This piece is the voice of a one-string instrument: the string pulls on its middle, and it must move with the string and radiate the sound. One is needed a year.

Centre everything on the string's axis.

- Above it lies a steel flange, 474 mm outside and 394 mm inside, with 24 M6 threads on a 436 mm circle.
- Below it a ring of the same outside and inside diameters is screwed to the flange through this piece.
- The string's anchor comes from below. Its head is 20 mm across, and a spigot 5 mm in diameter and 0.4 mm high centres it; an M5 nut holds it from above.
- The string pulls upwards with up to 600 N, and its pitch mustn't sink because this piece gives way for good.
- Indoor air, occasional touch.

It must be light enough to move with the string and strong enough to hold 600 N. A thin flat disc does this by stretching: it bulges a little and carries the pull as tension out to its clamped rim.

The thickness is 0.46 mm, a stock gauge. At an estimated 360 MPa of stretching stress beside the anchor, with bending on top, soft 304 would yield and the pitch would sink. Hard-rolled 301 spring steel yields far later and doesn't rust in indoor air. But bending is the larger part: where the anchor's head holds the sheet flat, it adds up to 2.4 times the stretching stress, some 870 MPa, and the skin then sees about 1230 MPa. So the sheet is full hard, which yields from about 965 MPa. Even then its skin may yield there on the first pull, so the disc must be pulled to 600 N once before the string is tuned. The estimate needs a test under full pull, which must show that the pitch doesn't go on sinking. Comments in the model call for the full-hard sheet, the first pull and the test, which is still to be done.

The disc is 474 mm across, flush with flange and ring, so 40 mm of its rim is clamped all round. Its 24 holes are 6.6 mm, free of the M6 screws, so that the clamped faces rather than the hole edges carry the tension. The centre hole is 5.1 mm and fits the anchor's 5 mm spigot, which keeps the string in the middle. Laser cutting makes outline and holes in one pass without stretching the sheet. It leaves sharp edges, and as cut the open rim could cut a finger. So before the disc is fitted, all its edges are deburred by hand on both faces, by 0.05 to 0.1 mm; the model has 0.1. That leaves the centre hole 0.26 mm of straight wall, all of it within the spigot's height.

The model, in CadQuery:

```python
"""Membrane."""

import cadquery as cq

T_MEMBRANE = 0.46  # gauge for 0.5; 301 spring steel, full hard
CLEAR = {3: 3.4, 4: 4.5, 5: 5.5, 6: 6.6, 8: 9, 12: 13}
FLANGE_D = 474
BOLT_R = 218
HUB_HOLES = 24


def break_edges(edges, size):
    """Cut edges of a piece that is too large for the tumbler are broken at the bench; with a size of 0 they stay as they are cut."""
    return edges.chamfer(size) if size else edges.end()


# Once fitted, it is pulled to 600 N before the string is tuned, and tested under full pull: the pitch mustn't go on sinking
bore = 5.1
t = T_MEMBRANE
edge = 0.1  # takes the laser's burr off rim and holes

disc = (
    cq.Workplane("XY")
    .circle(FLANGE_D / 2)
    .circle(bore / 2)
    .polarArray(BOLT_R, 0, 360, HUB_HOLES)
    .circle(CLEAR[6] / 2)
    .extrude(t)
)
disc = break_edges(disc.edges("%CIRCLE"), edge)

result = disc
```
